Design the tine for a hand-pushed cultivator that loosens dug soil 30 to 60 mm deep. Each tool has five, so 50,000 are needed a year.

Datum: the tine's bolt axis and the underside of the 4 mm plate that it hangs from.
- The plate has a slot 9 mm fore and aft and at least 18 mm across. The tine must use it to keep facing forward within 2.5°.
- The plate's underside is flat from 10 mm behind the bolt axis to about 12.5 mm ahead. Behind that come ribs and a skirt, and ahead a skirt whose inner face is 14.7 mm from the axis. They hang down by up to 6 mm.
- An M8 x 25 hexagon bolt points up through the slot, with its nut on top. Its head is 13 mm across flats and 5.3 mm high. Only the nut can be reached with a spanner.
- The point is at least 100 mm below the plate and should pull itself into the soil.
- Down to 35 mm below the plate, stay within 19 mm ahead of the bolt axis, where another bolt's head lies.
- A stone may push the tip back with 200 N.
- Wear from grit, and constant damp.

The tine needs a bolt seat, a slim shank and a curved point, with a different section at every height. Investment casting gives all of that with no machining. The steel is C45, hardened and tempered against grit, then zinc plated and baked.

The bolt head slides in from behind, into a T-slot 13.8 mm wide and 6 mm high under a 6 mm lip. Its walls stop it turning, so one spanner is enough. On top, a tongue 8.5 x 17.5 mm and 3 mm high sits in the plate's slot and lets the tine turn by only 2.1°.

The shank is 6 to 8 mm wide but up to 16.4 mm deep in the direction of travel, where the load acts. With 200 N at the tip, the highest stress is about 115 MPa, just above the point.

The point is 123 mm below the plate. It widens to a 22 mm spoon and curves forward, so pushing draws it down. The head's seat runs from 9.5 mm behind the bolt to 12.5 mm ahead, on the flat of the plate. Down to the skirt's lower edge the head reaches at most 14 mm ahead, 0.7 mm clear of it. Only 15 mm below the plate does it reach its full 16.5 mm ahead of the bolt, within the 19 mm.

The part in CadQuery (millimetres):

```python
"""Tine."""

from math import radians, tan
import cadquery as cq

M8_HOLE = 8.5
SLOT_W, SLOT_L, SLOT_CORNER = 9, 18, 2  # the plate's slot, which takes the tongue; some of the slots are longer
TONGUE_W, TONGUE_L, TONGUE_H = SLOT_W - 0.5, SLOT_L - 0.5, 3  # keeps the point facing forward
LIP_T, POCKET_W, POCKET_H, POCKET_END, POCKET_CORNER = 6, 13.8, 6, 8, 0.5  # T-slot for the head of an ISO 4017 M8 bolt, open to the rear
TINE_HEAD_W, TINE_HEAD_CORNER, TINE_RIDGE = 23, 2, 7  # the faces fall from a ridge at this angle
TINE_HEAD = [(0, -9.5, 12.5, TINE_HEAD_W), (-LIP_T, -9.5, 14, TINE_HEAD_W), (-15, -7, 16.5, TINE_HEAD_W), (-21, -1.5, 16.5, 10), (-30, 2, 14, 4.5)]  # z, heel, toe, width
TINE_ROWS = [  # x, z, lean from plumb, depth, width
    (7.5, -14, 0, 16.4, 8), (7.7, -22, 0, 16.4, 7.2), (8.2, -37, 0, 16, 6.4), (8.8, -55, 2, 14.5, 6),
    (10, -75, 6, 12, 6), (12, -88, 14, 8.5, 7), (16, -99, 25, 6.2, 14), (21.5, -109, 37, 5.8, 22),
    (29, -116.5, 53, 5.4, 21), (36.5, -121, 66, 3.9, 12.5), (43, -123.4, 72, 2.3, 3)]


def tine_body():
    """A head with a tongue, over a flat shank that turns into a ridged spoon point."""
    rows = []
    for x, z, lean, depth, width in TINE_ROWS:
        edge = depth / 2 - width / 2 * tan(radians(TINE_RIDGE))
        section = (
            cq.Sketch()
            .polygon([(depth / 2, 0), (edge, width / 2), (-edge, width / 2), (-depth / 2, 0), (-edge, -width / 2), (edge, -width / 2), (depth / 2, 0)])
            .vertices("<Y or >Y")
            .fillet(min(0.8 * edge, 0.3 * width))
            .reset()
        )
        rows.append(section.wires().val().moved(cq.Location((x, 0, z), (0, -lean, 0))))
    shank = cq.Workplane(obj=cq.Solid.makeLoft(rows))

    levels = []
    for z, heel, toe, width in TINE_HEAD:
        section = cq.Sketch().rect(toe - heel, width).vertices().fillet(TINE_HEAD_CORNER)
        levels.append(section.moved(cq.Location(((heel + toe) / 2, 0, z))))
    head = cq.Workplane().placeSketch(*levels).loft(ruled=True)

    tongue = (
        cq.Workplane()
        .box(TONGUE_W, TONGUE_L, TONGUE_H, centered=(True, True, False))
        .edges("|Z")
        .fillet(SLOT_CORNER)
    )
    return shank.union(head).union(tongue)


def tine_slot(reach):
    """The T-slot, from reach behind the bolt."""
    behind = (False, True, False)
    pocket = (
        cq.Workplane(origin=(-reach, 0, -LIP_T - POCKET_H))
        .box(reach + POCKET_END, POCKET_W, POCKET_H, centered=behind)
        .edges("not <X")
        .fillet(POCKET_CORNER)
    )
    hole = cq.Workplane(origin=(0, 0, -LIP_T)).circle(M8_HOLE / 2).extrude(LIP_T)
    lip = cq.Workplane(origin=(-reach, 0, -LIP_T)).box(reach, M8_HOLE, LIP_T, centered=behind)
    top = cq.Workplane(origin=(-reach, 0, 0)).box(reach + TONGUE_W / 2, M8_HOLE, TONGUE_H, centered=behind)
    return pocket.union(hole).union(lip).union(top)


result = tine_body().cut(tine_slot(POCKET_W))
```
